- Outer pivot of a tilting scanner cradle at the front of a field robot. A servo carries and turns the other side.
- Datum: the tilt axis at the cradle's middle; x sideways, y back toward the robot, z up.
- Cradle: its side face is at x = 38, and it swings from 5 degrees up to 35 down. A 3 mm pin with a 5 mm head enters from outside.
- Frame: flat front face at y = 56. An upright bar covers x = 40 to 55, with a nut slot for M3 screws at x = 47.5.
- Load: half of a 0.25 kg scanner and cradle, plus knocks of 20 N sideways from vine shoots.
- It goes on last, over the cradle already hanging on its servo.
- Two a year, for outdoor use.

A side plate and a foot at right angles are all that pivot and frame need, so one laser-cut sheet with a single bend does it: 5052-H32, which bends without cracking, 1.9 mm thick and anodised.

The plate's inner face stands at x = 38.3 and leaves the cradle 0.3 mm of side play. The foot turns outward to x = 55, flush with the frame's edge. Two 3.4 mm holes, 15 mm apart at z = 12 and 27, take screws into the slot, so the cheek can slide up or down until the pin lines up with the servo.

A knock of 20 N does most at the plate's front end, y = -34, about 88 mm from the bend. At the bend the sheet is 29 mm high: 1,760 N mm / 17.4 mm³ = 101 MPa, about half of the alloy's yield strength.

The pivot is a plain 3.2 mm hole. It moves slowly and seldom under a newton or two, so it needs no bush.

The model, in build123d:

```python
"""Tilt cheek. Bent sheet: the cradle's far pivot."""

from build123d import *

GAP = 0.3  # side play between cradle and cheek
CLEAR_3 = 3.4
PIN_D = 3
BOX_L = 340
BOX_W = 110
BEAM = 15
BEAM_X = (BOX_W - BEAM) / 2
TILT_Y = -226
TILT_Z = 13
CRADLE_HALF = 38
CHEEK_T, CHEEK_SCREW_Z = 1.9, (25, 40)
ADD = Mode.ADD
CUT = Mode.SUBTRACT
X, Y, Z = Vector(1, 0, 0), Vector(0, 1, 0), Vector(0, 0, 1)


def aim(at, z, x=None):
    """The place whose z axis points along z."""
    return Location(Plane(origin=at, z_dir=z, x_dir=x))


def aims(at, way):
    return [aim(point, way) for point in (at if isinstance(at, list) else [at])]


def cross_hole(d, at, way, length=200):
    with Locations(*aims(at, way)):
        Cylinder(d / 2, length, mode=CUT)


def outline(*corners):
    """A sketch through corners (u, v) or (u, v, radius)."""
    with BuildSketch(mode=Mode.PRIVATE) as sketch:
        Polygon(*[c[:2] for c in corners], align=None)
        for u, v, r in (c for c in corners if len(c) == 3):
            fillet(sketch.vertices().sort_by_distance((u, v, 0))[0], r)
    return sketch.sketch


def slab(sketch, way, span, mode=ADD):
    """A sketch extruded between two coordinates. Its (u, v) are (y, z) along X, (x, z) along Y and (x, y) along Z."""
    plane = Plane.YZ if way is X else Plane.XZ if way is Y else Plane.XY
    extrude(Pos(way * min(span)) * (plane * sketch), abs(span[1] - span[0]), dir=way, mode=mode)


FRONT_FACE = -BOX_L / 2 - TILT_Y  # the frame's front, from the tilt axis
CHEEK_X = CRADLE_HALF + GAP
CHEEK_TOP, CHEEK_FOOT, CHEEK_NOSE = CHEEK_SCREW_Z[1] - TILT_Z + 7, CHEEK_SCREW_Z[0] - TILT_Z - 7, -34


def cheek_outline(rear):
    """The cheek's side, as (y, z) about the tilt axis, back to y = rear."""
    return [(rear, CHEEK_FOOT), (rear, CHEEK_TOP), (FRONT_FACE - 12, CHEEK_TOP, 4), (16, 18, 10), (CHEEK_NOSE, 18, 2), (CHEEK_NOSE, -9, 2), (16, -9, 10), (FRONT_FACE - 12, CHEEK_FOOT, 4)]


t, y = CHEEK_T, FRONT_FACE
with BuildPart() as cheek:
    slab(outline((CHEEK_X, y - 10), (CHEEK_X + t, y - 10), (CHEEK_X + t, y - t, t), (BOX_W / 2, y - t), (BOX_W / 2, y), (CHEEK_X, y, 2 * t)), Z, (CHEEK_FOOT, CHEEK_TOP))
    slab(outline(*cheek_outline(y - 2 * t)), X, (CHEEK_X, CHEEK_X + t))
    cross_hole(PIN_D + 0.2, (0, 0, 0), X)
    cross_hole(CLEAR_3, [(BEAM_X, 0, z - TILT_Z) for z in CHEEK_SCREW_Z], Y)

result = cheek.part
```
